This is the lowest part of a hand-set ball stage for optics: it bolts to a metric optical table (M6 on a 25 mm grid), guides a 60 mm square saddle over 7.5 mm each way, and holds a push-type actuator by its 9.5 h6 stem, 12.7 mm above the table. Measured from the guide's centre at table level, the saddle's channel is 40.6 mm wide with its roof 12 mm up; 3.5 mm balls run at ±19.9 mm, 6.2 mm up, against two 2 x 54 mm hardened rods a side; a boss at each end of the saddle, 5.2 mm wide with 4.2 mm of flat nose, hangs to 10.2 mm, its nose 22 mm from the saddle's centre; and a 3.6 mm return spring lies 6.5 mm to one side, 9.3 mm up, on a 2.5 mm post 26 mm toward the actuator. Expect 67 N downward, 520 N along the stem at the stop, dry laboratory air, alcohol wiping and 400 a year.

The saddle's ends reach 37.5 mm from the centre, over the table screws, so the ears must fit inside its channel. They share the rail's 39 mm width, 0.8 mm clear each side. At 3.2 mm thick they put the top of an M6 head 9.2 mm up, 2.8 mm below the roof. Their 6.6 mm holes are 25 x 75 mm apart.

Rail, ears and holder are milled from one block of 6061-T6 and anodised; 400 a year needs no casting tools. Each 6 mm high groove seats two rods in its corners, and the balls wedge them there.

One lane ends 14.5 mm from the centre and stops the actuator's push. The boss overlaps it by 1 mm, so 520 / (4.2 x 1) gives 124 MPa. The saddle's edge meets the holder at the other end of travel; the second lane is 1 mm longer and never touches.

A 0.5 mm relief leaves two 13.2 mm strips on the table, under the screws.

The part in CadQuery (millimetres):

```python
"""Base. Its z points down: the face at AXIS_Z lies on the table."""

from math import sqrt
import cadquery as cq

AXIS_Z = 12.7
STROKE = 7.5  # each way from the middle
SIDE = 60
CHANNEL = 40.6
SLIDER_W, SLIDER_FACE = 39, 1.5
END = SIDE / 2
RACE_X, RACE_Z, GROOVE_H = (CHANNEL + SLIDER_W) / 4, 6.5, 6
ROD_D = 2
BALL_D = 3.5
ROD_DZ = (GROOVE_H - ROD_D) / 2
ROD_DX = sqrt(((BALL_D + ROD_D) / 2) ** 2 - ROD_DZ**2)
GROOVE_IN = RACE_X - ROD_DX - ROD_D / 2
PIN_D = 1.5
PIN_Y = 28
PIN_DEPTH = 10.1
PIN_SINK = 2.2
SLIDER_PINS = [(s * (RACE_X - ROD_DX), y) for y in (-PIN_Y, PIN_Y) for s in (-1, 1)]
BOSS_NOSE = 22
LANE_X, LANE_FLOOR, LANE_R = 4.1, 6.1, 2
LANE_END = BOSS_NOSE - STROKE  # the boss stops here
SPRING_X = 6.5
SPRING_SLOT = 4.8
POST_D = 2.5
SLIDER_POST_Y = 26
POST_DEPTH = 4.6
HOLDER_Y, HOLDER_END, HOLDER_W, HOLDER_TOP, STEM_D = END + STROKE, 53, 14, 10.3, 9.5
CLAMP_Y, CLAMP_Z, CLAMP_SEAT, CLAMP_BORE, CLAMP_CLEAR = 49.8, 7.3, 4.4, 4.8, 2.7
BASE_SLIT = 1.5
BORE_DEPTH = HOLDER_END - HOLDER_Y + 0.6
GRID, EAR_HOLE, EAR_END, EAR_R = 25, 6.6, 44, 2
EAR_FACE = RACE_Z + GROOVE_H / 2
EAR_HOLES = [(i * GRID / 2, j * 1.5 * GRID) for i in (-1, 1) for j in (-1, 1)]
TONGUE_W, TONGUE_END, TONGUE_R, TONGUE_CORNER = 14.8, 39.3, 6, 1
SCALLOP_R, SCALLOP_DEPTH, RELIEF_W, RELIEF_DEPTH = 17.5, 3.7, 12.6, 0.5
SCALLOP_Y = SCALLOP_DEPTH - EAR_END - SCALLOP_R


def block(xs, ys, zs):
    """A box between two values on each axis."""
    low, high = zip(*map(sorted, (xs, ys, zs)))
    size = [b - a for a, b in zip(low, high)]
    return cq.Workplane("XY").box(*size, centered=False).translate(low)


def race_groove(*xs):
    return block(xs, (-END, END), (RACE_Z - GROOVE_H / 2, RACE_Z + GROOVE_H / 2))


def holder():
    """Split clamp, before it is slit."""
    return (
        cq.Workplane("XZ", origin=(0, HOLDER_END, 0))
        .circle(HOLDER_W / 2)
        .extrude(HOLDER_END - HOLDER_Y)
        .union(block((-HOLDER_W / 2, HOLDER_W / 2), (HOLDER_Y, HOLDER_END), (-HOLDER_TOP, 0)))
    )


def holder_holes():
    """Stem bore, and counterbore, clearance and thread for the M2.5 clamp screw."""
    holes = cq.Workplane("XZ", origin=(0, HOLDER_END, 0)).circle(STEM_D / 2).extrude(BORE_DEPTH)
    for d, reach in ((CLAMP_BORE, -CLAMP_SEAT), (CLAMP_CLEAR, 0), (2.5, HOLDER_W / 2)):
        holes = holes.union(
            cq.Workplane("YZ", origin=(HOLDER_W / 2, CLAMP_Y, -CLAMP_Z))
            .circle(d / 2)
            .extrude(-(reach + HOLDER_W / 2))
        )
    return holes


def lane(y0, y1):
    """Pocket in which a thrust boss of the saddle runs; it is open to the spring slot."""
    pocket = block((-LANE_X, SPRING_X), (y0, y1), (SLIDER_FACE, LANE_FLOOR))
    return pocket.edges("|Z and <X").fillet(LANE_R)


def slider():
    """The rail, with race grooves, spring slot, and holes for the spring's post and the pins that keep the rods in endwise."""
    rail = block((-SLIDER_W / 2, SLIDER_W / 2), (-END, END), (SLIDER_FACE, AXIS_Z))
    for s in (-1, 1):
        rail = rail.cut(race_groove(s * GROOVE_IN, s * RACE_X))
    rail = rail.cut(
        block((SPRING_X - SPRING_SLOT / 2, SPRING_X + SPRING_SLOT / 2), (-END, END), (0, LANE_FLOOR))
    )
    face = cq.Plane(origin=(0, 0, SLIDER_FACE), xDir=(1, 0, 0), normal=(0, 0, -1))
    rail = (
        rail.copyWorkplane(cq.Workplane(face))
        .pushPoints(SLIDER_PINS)
        .cskHole(PIN_D, PIN_SINK, 90, PIN_DEPTH)
    )
    post = (
        cq.Workplane("XY", origin=(SPRING_X, SLIDER_POST_Y, LANE_FLOOR))
        .circle(POST_D / 2)
        .extrude(POST_DEPTH)
    )
    return rail.cut(post)


ears = (
    cq.Workplane("XY", origin=(0, 0, EAR_FACE))
    .rect(SLIDER_W, 2 * EAR_END)
    .extrude(AXIS_Z - EAR_FACE)
    .edges("|Z")
    .fillet(EAR_R)
    .cut(block((-SLIDER_W / 2, SLIDER_W / 2), (-END, END), (EAR_FACE, AXIS_Z)))
    .moveTo(0, SCALLOP_Y)
    .circle(SCALLOP_R)
    .cutBlind(AXIS_Z - EAR_FACE)
    .pushPoints(EAR_HOLES)
    .circle(EAR_HOLE / 2)
    .cutBlind(AXIS_Z - EAR_FACE)
)

tongue_zs = (LANE_FLOOR, EAR_FACE)
tongues = (
    block((-GROOVE_IN, GROOVE_IN), (-END, END), tongue_zs)
    .union(block((-TONGUE_W / 2, TONGUE_W / 2), (-TONGUE_END, 0), tongue_zs))
    .union(block((-HOLDER_W / 2, HOLDER_W / 2), (0, EAR_END), tongue_zs))
    .edges("|Z")
    .filter(lambda e: abs(abs(e.Center().y) - END) < 0.1 and abs(e.Center().x) < TONGUE_W)
    .fillet(TONGUE_R)
    .edges("|Z and <Y")
    .fillet(TONGUE_CORNER)
    .cut(block((-SLIDER_W / 2, SLIDER_W / 2), (-END, END), tongue_zs))
)

result = (
    slider()
    .union(ears)
    .union(tongues)
    .union(holder())
    .union(block((-HOLDER_W / 2, HOLDER_W / 2), (HOLDER_Y, EAR_END), (0, LANE_FLOOR)))
    .cut(holder_holes())
    .cut(block((-BASE_SLIT / 2, BASE_SLIT / 2), (HOLDER_Y, HOLDER_END), (0, -HOLDER_TOP)))
    .cut(lane(LANE_END, HOLDER_Y))
    .cut(lane(1 - LANE_END, -HOLDER_Y))
    .cut(block((-RELIEF_W / 2, RELIEF_W / 2), (-EAR_END, EAR_END), (AXIS_Z - RELIEF_DEPTH, AXIS_Z)))
)
```
